Job: the side member of a scissor lift's base, which also guides the lower roller of one arm.

Datum: the carrier's middle, and the top of its lid. The roller is 48 across and fills 264 to 284 from the middle, with its axis 27 above the lid. Its journal ends at 288. The arm's outer face is at 250 and must pass freely. The roller travels 410 mm along the member, from 680 in front of the middle back to 270.

The load on the deck presses the roller upwards, with up to 730 N when lowered and about 520 N when fully raised. It must be held both up and down.

Cross tubes 30 wide and 50 high close the base at both ends, with their outer faces 780 from the middle and their undersides 3 above the lid. Only they are screwed down. The lid's edge is at 315. Outdoors, with mud. 120 a year.

The roller needs a floor, a roof and an open side for its arm. A channel laid on its side gives all three from stock, so the member is simply sawn S235.

A 55 x 40 x 3 section leaves 49 mm inside for the 48 mm roller: it runs on either flange with 1 mm of play. The back's outer face is at 295 and its inner face at 292, 4 clear of the journal. The flanges end at 255, 5 short of the arm.

Raised, the roller lifts the channel between its ends with 520 N, about 500 mm from the front. That bends it by some 0.7 mm at 25 MPa. The load also twists the open section a little, but the welded corners hold its ends, so it needs no screws of its own.

It is 1,560 long at the back. The ends are cut on a slant that takes 30 mm off over the 40 mm width, from the base's outer corner to the inner one. The end tubes are cut to the same line, which gives a long weld and closes the corner.

The part in FreeCAD (millimetres):

```python
"""Base channel. z runs along it from the carrier's middle, y inward from the back's outer face, which is 295 from the middle;
x is upright, from half the channel's height, 27.5 above the lid."""

import FreeCAD as App
import Part
from FreeCAD import Vector

ENDS = (-1, 1)
FRAME_TUBE = (30, 50, 2, 3)
LIFT_Y = 780
CHANNEL = (55, 40, 3)


def channel(size, length):
    """A square-cut length of channel about z = 0, with its back on y = 0."""
    high, wide, wall = size
    outer = Part.makeBox(high, wide, length, Vector(-high / 2, 0, -length / 2))
    inner = Part.makeBox(high - 2 * wall, wide - wall, length, Vector(-high / 2 + wall, wall, -length / 2))
    return outer.cut(inner)


bar = channel(CHANNEL, 2 * LIFT_Y)
high, wide, wall = CHANNEL
for end in ENDS:
    # The end slopes back by the frame tube's width across the channel's width
    wedge = Part.Face(Part.makePolygon([
        Vector(-high / 2, 0, end * LIFT_Y),
        Vector(-high / 2, wide, end * LIFT_Y),
        Vector(-high / 2, wide, end * (LIFT_Y - FRAME_TUBE[0])),
        Vector(-high / 2, 0, end * LIFT_Y),
    ])).extrude(Vector(high, 0, 0))
    bar = bar.cut(wedge)

result = bar.removeSplitter()
Part.show(result)
```
